- Catches the grapes that a harvester's conveyor throws rearward, and slides them sideways into a bin.
- Datum: inner face of the conveyor's inner wall, at the height where the chute begins.
- The frame's top rail lies 79 to 179 mm outward, its top 230 mm below the datum; the chute must pass over it.
- The bin's wall stands 319 mm outward and swings up when the bin tips. A rubber apron, held under the chute's last 30 mm, bridges the gap.
- Fore and aft there is room for 589 mm, from the column's back to a hose guard. Crop arrives from the front and must not fly over the rear.
- The chute is welded to the inner wall, to a ledge on the column's back under its front edge, and to a stay 70 mm ahead of its rear edge, which is bolted to the top rail.
- Load: about 13 kg of wet grapes when heaped full.
- Acid juice, hosed daily. 300 a year.

Wet berries need a steep, smooth slide, but the top rail lies in the way. At 33° a chute 315 mm long drops 172 mm and ends 264 mm outward. It clears the rail. The flanges stand square to the slope, so their corners reach 4 mm farther than the floor, and stay 50 mm short of the bin's wall.

It is one piece of 1.9 mm 304 sheet, laser-cut and folded to a channel 572 mm wide, which nearly fills the room. The rear flange is 70 mm high, because the crop flies toward it; the front one needs only 32 mm. The two folds also stiffen the thin floor, which carries only some 13 kg.

The flanges' ends are bevelled above 8 mm, by up to 50 mm. The floor stays full length, so the apron's bar has a straight edge to be welded to. Seams are pickled afterwards.

CAD program (OpenSCAD, mm):

```openscad
// Chute, drawn flat with its underside on z = 0. x runs along the slope from the middle of the chute's length.
// y runs rearward from the harvester's axle: the front edge, at -642, lies 7 behind the column's back at the datum's height.

$fn = 96;
eps = 0.01;

T2 = 1.9;
CHUTE_LENGTH = 315;
CHUTE_Y = [-642, -70];

y0 = CHUTE_Y[0];
y1 = CHUTE_Y[1];
half = CHUTE_LENGTH / 2;
front_height = 32;
rear_height = 70;
inner = 1.6 * T2;  // the bends' inner radius
outer = inner + T2;
corner_start = 8;  // height at which the sloping ends of the walls begin
corner_run = 50;

function arc(centre, r, start, end) =
    let (steps = $fn / 4)
    [for (k = [0 : steps])
        let (a = start + (end - start) * k / steps)
        centre + r * [cos(a), sin(a)]];

// The section of the bent sheet, in the side view.
module sheet_section() {
    front = [y0 + outer, outer];
    rear = [y1 - outer, outer];
    polygon(concat(
        [[y0, front_height]],
        arc(front, outer, 180, 270),
        arc(rear, outer, 270, 360),
        [[y1, rear_height], [y1 - T2, rear_height]],
        arc(rear, inner, 360, 270),
        arc(front, inner, 270, 180),
        [[y0 + T2, front_height]]
    ));
}

// What is cut off the walls at one end of the chute; s is the side.
module corner(s) {
    slope = corner_run / (rear_height - corner_start);
    translate([0, y1 + 1, 0])
        rotate([90, 0, 0])
            linear_extrude(y1 - y0 + 2)
                polygon([
                    [s * (half + eps * slope), corner_start - eps],
                    [s * (half + 1), corner_start - eps],
                    [s * (half + 1), rear_height + eps],
                    [s * (half - corner_run - eps * slope), rear_height + eps]
                ]);
}

difference() {
    rotate([90, 0, 90])
        linear_extrude(CHUTE_LENGTH, center = true)
            sheet_section();
    for (s = [1, -1])
        corner(s);
}
```
